Design the piece that hangs a NEMA 17 motor behind an actuator's swivel bearing. Datum: the bearing's centre, forward positive.

- Bearing: inner ring, 15 mm bore, rear face at -6. The post's rear face is level with it and has a 23 mm bore there, and the nose swings 5.4°.
- Sleeve, from the front: M14 × 1 thread from -7.5 to -18, then a plain 12.48 mm tail to -30 that must run true with the motor.
- Motor: face at -36, 42.3 mm square, M3 on a 31 mm square, pilot 22 × 2 mm.
- Roll peg in the post: 4 mm, 16.5 mm off the axis, reaching back to -12. It must stop the roll at about 24° each way.
- Sensor board, on the peg's side: 13 × 25 mm, centred at -19, with M2 screws 19 mm apart. It reads a magnet on the axis.
- Lead clip: M3, at the motor end, underneath. One nose serves both actuators: the sensor faces left on one and right on the other.

Thrust is up to 220 N. 10 a year.

Truth between motor and sleeve matters most, so this is a lathe job: the 22 mm recess and the 12.5 mm bore are turned in one chucking. Milling adds the rest. Aluminium 6061 lets the magnet's field through.

At the front a 19 mm neck, 2.5 mm long, meets the inner ring. It keeps the 33 mm barrel off the post: at 5.4° the barrel's edge comes forward 1.4 mm, leaving 1 mm.

The barrel ends in an 8 mm flange that matches the motor. The flange stands on a corner, seen from the sensor's side, and its screws lie clear outside the barrel.

A 17 mm wide notch takes the peg. It allows asin(17 / 33) less the peg's own 7°, which is 24° each way. Just behind, a flat 9 mm from the axis carries the board. That leaves 2 mm over the threaded bore, so the M2 holes stand 9.5 mm to either side of it. Clip threads are in two sides of the flange.

CAD program (CadQuery, mm):

```python
"""Nose. Carries the motor behind the swivel bearing. The motor's recess and the sleeve's pilot bore are turned in one chucking.
The flat takes the home sensor's board, the notch the roll peg, and one of the two flange sides next to the flat, whichever faces down once mounted, a lead clip."""

import cadquery as cq

PITCH = {2: 0.4, 3: 0.5, 4: 0.7, 5: 0.8, 6: 1}
CORE = {2: 1.6, 3: 2.5, 4: 3.3, 5: 4.2, 6: 5}
CLEAR = {2: 2.2, 3: 3.4, 4: 4.5, 5: 5.5, 6: 6.6}
LEAD_IN = 0.4
PLAY = 0.04  # the recess is so much wider than the motor's pilot
SWIVEL_INNER_W = 12
NOTCH_W = 17
NOTCH_H = 11.5
MOTOR_W = 42.3
MOTOR_HOLES = 31
MOTOR_PILOT_D = 22
MOTOR_PILOT_H = 2
BELL_CORNER = 3
MOTOR_X, NOSE_FLANGE_T, BARREL_D, NECK_D, NECK_L = -36, 8, 33, 19, 2.5
NOSE_BORE, NOSE_THREAD_D, NOSE_THREAD_PITCH, NOSE_THREAD_L, NOSE_PILOT_D = 13, 14, 1, 14, 12.5
SENSOR_X, SENSOR_FLAT_L, SENSOR_FLAT_H, SENSOR_SCREW_Y, SENSOR_TAP = -19, 15, 9, 9.5, 6
CLIP_TAP = 8


def tapped(part, plane, points, d, depth):
    """A blind tapped hole, drilled three pitches deeper."""
    for diameter, length in ((d, depth), (CORE[d], depth + 3 * PITCH[d])):
        part = part.cut(cq.Workplane(plane).pushPoints(points).circle(diameter / 2).extrude(-length))
    return part


NOSE_FACE, BARREL_START = -SWIVEL_INNER_W / 2, MOTOR_X + NOSE_FLANGE_T
BARREL_END = NOSE_FACE - NECK_L
BARREL = [(NOSE_FACE, NECK_D / 2), (BARREL_END, NECK_D / 2), (BARREL_END, BARREL_D / 2 - 1.5), (BARREL_END - 1.5, BARREL_D / 2), (BARREL_START, BARREL_D / 2)]
NOSE_PILOT_END = NOSE_FACE - NOSE_THREAD_L - 2 * NOSE_THREAD_PITCH
NOTCH_END = SENSOR_X + SENSOR_FLAT_L / 2 - 2
RECESS_R, RECESS_END = (MOTOR_PILOT_D + PLAY) / 2, MOTOR_X + MOTOR_PILOT_H + 0.5
BORE = [
    (NOSE_FACE, NOSE_THREAD_D / 2 + LEAD_IN),
    (NOSE_FACE - LEAD_IN, NOSE_THREAD_D / 2),
    (NOSE_FACE - NOSE_THREAD_L, NOSE_THREAD_D / 2),
    (NOSE_FACE - NOSE_THREAD_L, NOSE_BORE / 2),
    (NOSE_PILOT_END, NOSE_BORE / 2),
    (NOSE_PILOT_END - (NOSE_BORE - NOSE_PILOT_D) / 2, NOSE_PILOT_D / 2),
    (RECESS_END, NOSE_PILOT_D / 2),
    (RECESS_END, RECESS_R),
    (MOTOR_X + LEAD_IN, RECESS_R),
    (MOTOR_X, RECESS_R + LEAD_IN),
]

flange = (
    cq.Workplane("YZ", origin=(MOTOR_X, 0, 0))
    .rect(MOTOR_W, MOTOR_W)
    .extrude(NOSE_FLANGE_T)
    .edges("|X")
    .chamfer(BELL_CORNER)
    .faces("<X")
    .workplane(origin=(MOTOR_X, 0, 0))
    .rarray(MOTOR_HOLES, MOTOR_HOLES, 2, 2)
    .hole(CLEAR[3])
)
for y, z in ((0, 1), (1, 0)):
    side = cq.Plane(
        origin=(MOTOR_X + NOSE_FLANGE_T / 2, y * MOTOR_W / 2, z * MOTOR_W / 2),
        xDir=(1, 0, 0),
        normal=(0, y, z),
    )
    flange = tapped(flange, side, [(0, 0)], 3, CLIP_TAP)
flange = flange.rotate((0, 0, 0), (1, 0, 0), 45)  # stands on a corner

barrel = (
    cq.Workplane("XY")
    .polyline([(NOSE_FACE, 0), *BARREL, (BARREL_START, 0)])
    .close()
    .revolve(360, (0, 0, 0), (1, 0, 0))
)
bore = (
    cq.Workplane("XY")
    .polyline([(NOSE_FACE, 0), *BORE, (MOTOR_X, 0)])
    .close()
    .revolve(360, (0, 0, 0), (1, 0, 0))
)
sensor_flat = cq.Workplane("XY", origin=(SENSOR_X, 0, SENSOR_FLAT_H)).box(
    SENSOR_FLAT_L, BARREL_D, BARREL_D, centered=(True, True, False)
)
notch = cq.Workplane("XY", origin=((NOTCH_END + NOSE_FACE) / 2, 0, NOTCH_H)).box(
    NOSE_FACE - NOTCH_END, NOTCH_W, BARREL_D, centered=(True, True, False)
)

nose = flange.union(barrel).cut(bore).cut(sensor_flat).cut(notch)
nose = tapped(
    nose,
    cq.Plane(origin=(SENSOR_X, 0, SENSOR_FLAT_H), xDir=(1, 0, 0), normal=(0, 0, 1)),
    [(0, -SENSOR_SCREW_Y), (0, SENSOR_SCREW_Y)],
    2,
    SENSOR_TAP,
)

result = nose
```
